At each end of a revolving lamp drum, wiring lies between two round plates that stand 62.5 mm apart, and this part covers it, yet must come away for service without taking the drum apart. Take as datum the middle of the flap's inner face, on which the drum closes. Two 12 mm posts join the plates 60 mm from there, at 65° to each side of straight back, each with a pilot hole for a 2.9 mm screw at half height, pointing outward. The plates' edges are arcs of 74 mm radius about a point 5 mm behind the datum, and the flap's inner face curves back round it with a 199 mm radius. No load but a hand; peroxide fog and wiping; 1,200 a year.

What is missing is a curved wall between two plates, so I make it as a strip: 2 mm ASA, laser-cut, rolled hot and drilled. ASA stands the wiping, and the part carries nothing.

- The inside radius is 66 mm, so the wall lies against both posts and two screws hold it.
- It spans 80° to each side and ends just short of the flap's curved face.
- Being less than a half circle, it slides straight back. Its ends stand 130 mm apart inside, and the posts measure 121 mm over all.
- The height is 62.3 mm, which leaves 0.1 mm at each plate.
- The plates stand out beyond it as a lip, 11 mm at the back, which hides the joints and shields the edges.

CAD program (build123d, mm):

```python
"""Drum hood. Covers the wiring between floor and ledge, and comes off with two screws."""

from build123d import *

GLUE = 0.1
FLAP_H = 624
SHIELD_T = 0.5
TUBE_L = 437
HOLDER_H = 14
LAMP_SPAN = TUBE_L + 2 * HOLDER_H + 1
CLEAR = {2.9: 3.2, 3: 3.4, 3.5: 3.8, 4: 4.5, 5: 5.5, 6: 6.6, 8: 8.5, 10: 10.5}
LEDGE_T = 8
HOOD_R = 68
HOOD_T = 2
HOOD_ARC = 80
DRUM_FLOOR_T = 8
HOLDER_Z = (FLAP_H - LAMP_SPAN) / 2
HOOD_H = HOLDER_Z - SHIELD_T - LEDGE_T - DRUM_FLOOR_T
DRUM_POST_ARC = 65
SIDES = (-1, 1)


def around(azimuth, r=0, z=0):
    """A place at that azimuth, whose -y points outward."""
    return Rot(0, 0, azimuth) * Pos(0, -r, z)


def outline(corners):
    """A polygon on the xy plane; a corner's third number is its radius."""
    with BuildSketch() as sketch:
        Polygon(*[c[:2] for c in corners], align=None)
        for corner in corners:
            if len(corner) > 2:
                fillet(sketch.vertices().sort_by_distance((*corner[:2], 0))[0], corner[2])
    face = sketch.face()
    return face if face.normal_at().Z > 0 else -face


def sector(r0, r1, start, end, z0, z1):
    """A part of a ring between two azimuths."""
    with BuildPart() as solid:
        revolve(Rot(0, 0, start - 90) * (Plane.XZ * outline([(r0, z0), (r1, z0), (r1, z1), (r0, z1)])), Axis.Z, end - start)
    return solid.part


HOOD_SCREWS = [around(180 + s * DRUM_POST_ARC, HOOD_R, HOOD_H / 2 - GLUE) * Rot(90, 0, 0) for s in SIDES]

with BuildPart() as hood:
    add(sector(HOOD_R - HOOD_T, HOOD_R, 180 - HOOD_ARC, 180 + HOOD_ARC, 0, HOOD_H - 2 * GLUE))
    with Locations(*HOOD_SCREWS):
        Hole(CLEAR[2.9] / 2, 2 * HOOD_T)

result = hood.part
```
